This is the drum that the belt turns round at the loading end of a roller bed conveyor. It idles at 31 rpm, indoors.

- Belt: 406.4 mm wide and 3 mm thick, its inner face 63 mm above the pulley's axis. The drum must keep it centred, and carry it if it strays by 25 mm.
- Load: 900 N in each run, 1800 N in all.
- Two discs on the shaft carry the drum. They are 118.1 mm in diameter and 6.35 mm thick, with their outer faces 222.6 mm each side of the middle. They need a positive stop while they are joined to it, and room for that joint outside them.
- A finger guard stands 66.5 mm from the axis along the whole drum. The gap to it may be 6.35 mm at most.
- Plates stand 235.9 mm each side of the middle.
- Quantity: 300 a year.

A crown centres the belt without any moving part. The middle third of the face is straight at 126 mm diameter, and each outer third falls by 1 mm on the radius. The gap to the guard is then 3.5 mm in the middle and 4.5 mm at the ends.

The shell is S235 tube of 127 mm, turned all over outside and left bright, with oil against rust. Its face is 457.2 mm long: 25.4 mm more than the belt on each side, and 7.3 mm clear of the plates.

Inside, the bore is 117.4 mm. Each end is opened to 118.5 mm for a depth of 12.35 mm, so the disc stops on a shoulder and sits 6 mm inside the end, which leaves room for the weld.

The wall is 4.3 mm in the middle and 2.8 mm over the discs. As a beam between them the shell sees 1800 × 439 / 8 / 48,400 = 2 MPa.

CAD program (OpenSCAD, mm):

```openscad
// Tail shell.

$fn = 192;

PLATE_MID = 6.35;
EDGE = 0.5;
FACE = 457.2;
CROWN = 1;  // the outer thirds of a pulley's face fall by CROWN
TAIL_D = 126;
TAIL_BORE = 117.4;
TAIL_SEAT = 118.5;
DISC_SET = 6;
SEAT_DEPTH = DISC_SET + PLATE_MID;  // each disc stops on a shoulder in its shell
eps = 0.01;

module crowned(d, bore) {
    r = d / 2;
    rotate_extrude()
        polygon([
            [bore / 2, -FACE / 2],
            [r - CROWN, -FACE / 2],
            [r, -FACE / 6],
            [r, FACE / 6],
            [r - CROWN, FACE / 2],
            [bore / 2, FACE / 2]
        ]);
}

// A disc's seat with its chamfered mouth, down from z = 0
module disc_seat(seat) {
    translate([0, 0, -SEAT_DEPTH])
        cylinder(h = SEAT_DEPTH + eps, r = seat / 2);
    translate([0, 0, -EDGE])
        cylinder(h = EDGE + eps, r1 = seat / 2, r2 = seat / 2 + EDGE + eps);
}

difference() {
    crowned(TAIL_D, TAIL_BORE);
    // the discs' seats
    for (end = [0, 1])
        mirror([0, 0, end])
            translate([0, 0, FACE / 2])
                disc_seat(TAIL_SEAT);
}
```
